The rolling camera of a pipe inspection crawler turns on a hollow spindle, which leaves its bearing block through a short neck. This ring closes the neck: it keeps water out and air in, and holds the bearings in place. Datum: the neck's front face; mm forward.

- Neck: 48 across, bore 30, four M3 threads evenly spaced on a 40 circle.
- The front bearing's outer ring, 30 across, ends 1 behind the face and must be held there. The inner ring turns, and is 21.2 across.
- Spindle: a hard, polished land 20 across, turning endlessly at up to 30°/s. Its flange, 44 across, begins at 5.
- The turning camera fork surrounds the ring with a recess 49 across.
- Pressure: 0.5 bar of air from inside, or 0.3 bar of water from outside.
- The spindle pulls out forwards when its seal is changed.
- 300 a year.

Pressure may come from either side, so the spindle runs in an X-ring, which seals both ways. Its groove is 2 mm wide and 23.1 mm across. On a 20 mm shaft that leaves 1.55 mm for the 1.78 mm section, a squeeze of 13%.

Only 5 mm lie between the neck and the spindle's flange, so the ring is 4.5 mm thick and runs 0.5 mm clear. At 48 mm across it also clears the fork's recess. A spigot reaches 1 mm into the neck and holds the bearing's outer ring; its 26 mm bore keeps it off the inner one.

An O-ring in a face groove, 31 to 35 mm across, seals the ring on the neck. Four countersunk M3 screws outside it leave nothing proud for the flange to touch.

It is turned from both sides in 6061 and anodised. The face groove and the screw holes are milled.

CAD program (CadQuery, mm):

```python
"""Neck ring. Clamps the roll bearings and carries the spindle's X-ring; z = 0 lies on the neck's front face."""

import cadquery as cq

FIT = 0.05  # play of a spigot, off the shaft
GROOVE_W = 2
GROOVE_DEPTH = 1.15
X_GROOVE_W = 2
X_GLAND = 1.55
X_PLAY = 0.2
NECK_D, NECK_X = 48, 25.5
NECK_T, NECK_PCD, NECK_GROOVE_D, NECK_SEAL_Z = 4.5, 40, 31, 1.5  # the neck ring lies in a recess of the fork
ROLL_BEARING = (17, 30, 7)
ROLL_BEARING_X = (1, 17.5)
ROLL_LIP_D = 26
SPINDLE_LAND = 20
CLEAR = {1.6: 1.8, 2: 2.4, 2.5: 2.9, 3: 3.4, 4: 4.5}
SUNK = {2: (4.48, 1.24, 1.3), 3: (6.72, 1.86, 2), 4: (8.96, 2.48, 2.5)}


def section(*points):
    """Half the section of a round piece, as (diameter, z); a third number is a chamfer at that corner."""
    corners = [cq.Vector(p[0] / 2, p[1]) for p in points]
    outline = []
    for k, p in enumerate(points):
        here, neighbours = corners[k], (corners[k - 1], corners[(k + 1) % len(points)])
        outline += [here + (other - here).normalized() * p[2] for other in neighbours] if len(p) > 2 else [here]
    return cq.Workplane("XZ").polyline(outline).close()


def countersunk(work, d):
    """A through hole for an ISO 10642 screw, down from each current location."""
    return work.cskHole(CLEAR[d], SUNK[d][0], 90)


spigot, deep = ROLL_BEARING[1] - FIT, ROLL_BEARING_X[1] + ROLL_BEARING[2] - NECK_X
inside, outside, way, gland = NECK_GROOVE_D, NECK_GROOVE_D + 2 * GROOVE_W, SPINDLE_LAND + X_PLAY, SPINDLE_LAND + 2 * X_GLAND
ring = section((ROLL_LIP_D, deep), (spigot, deep, 0.3), (spigot, 0), (inside, 0), (inside, GROOVE_DEPTH), (outside, GROOVE_DEPTH), (outside, 0),
               (NECK_D, 0), (NECK_D, NECK_T, 0.3), (way, NECK_T, 0.3), (way, NECK_SEAL_Z + X_GROOVE_W), (gland, NECK_SEAL_Z + X_GROOVE_W),
               (gland, NECK_SEAL_Z), (way, NECK_SEAL_Z), (way, 0), (ROLL_LIP_D, 0)).revolve(360, (0, 0), (0, 1))

result = countersunk(
    ring.copyWorkplane(cq.Workplane("XY", origin=(0, 0, NECK_T))).polarArray(NECK_PCD / 2, 0, 360, 4),
    3,
)
```
